The plastic covers of a mobile robot slide on level from each end. Their top edge needs holding down without a visible row of screws, and must come free again in seconds. Your part stands on the frame's top plate and does that; there are four per robot, 2,000 a year.

At each place the plate, of 5052-H32 aluminium, has an M5 thread: a nut pressed in from below, under a 6.4 mm hole. The cover is 3 mm thick ABS and lies on the plate. It has a slot 9 mm wide, open at the leading edge, that runs past the thread's axis. Covers are formed parts, so that edge may arrive up to 2 mm too high. Another part begins 14 mm from the axis. Expect a 50 N pull upward by hand. It stays in view, next to dark plastic.

The slot wants a stem with a head over it, so this is a small turned mushroom in 6061-T6, clamped by an M5 screw through a 5.5 mm bore. Its foot bears on the plate only between 6.4 and 8 mm diameter, on 18 mm². The usual 5 N m or so would put about 5 kN on that, some 276 MPa, and sink the foot into the plate, which yields near 190 MPa. So tighten the screw to 2 N m: about 2 kN and 110 MPa, still far more than the 50 N pull.

The stem is 8 mm, with 0.5 mm on each side in the slot. The head's underside starts 3.3 mm above the plate, which leaves the 3 mm cover 0.3 mm of play: it slides, but doesn't rattle far. That flat ring is 13 mm across and overlaps the slot by 2 mm a side.

Outside it the underside rises as a cone to 5.8 mm at 21 mm diameter. An edge that arrives 2 mm high, with its top at 5 mm, meets the cone and is drawn down. The head's 10.5 mm radius stays clear of the part at 14 mm.

Tumbling takes off the burrs that would scratch the ABS, and black anodising matches the cover.

The model, in build123d:

```python
"""Shell stud."""

import math
from build123d import *

CLEAR = {3: 3.4, 4: 4.5, 5: 5.5, 6: 6.6}  # clearance holes
SHELL_STUD = [(8, 0), (8, 3.3), (13, 3.3), (21, 5.8), (21, 7), (CLEAR[5], 7), (CLEAR[5], 0)]


def chamfered(outline):
    """A turned outline with its chamfers worked in."""
    points = []
    for before, corner, after in zip(outline[-1:] + outline[:-1], outline, outline[1:] + outline[:1]):
        if len(corner) == 2:
            points.append(corner)
            continue
        for other in (before, after):
            dd, dz = other[0] - corner[0], other[1] - corner[1]
            share = corner[2] / math.hypot(dd / 2, dz)
            points.append((corner[0] + dd * share, corner[1] + dz * share))
    return points


def half_section(outline):
    with BuildSketch(Plane.XZ) as section:
        Polygon(*[(d / 2, z) for d, z in chamfered(outline)], align=None)
    return section.sketch


outline = SHELL_STUD

with BuildPart(mode=Mode.PRIVATE) as piece:
    revolve(half_section(outline), Axis.Z)

result = piece.part
```
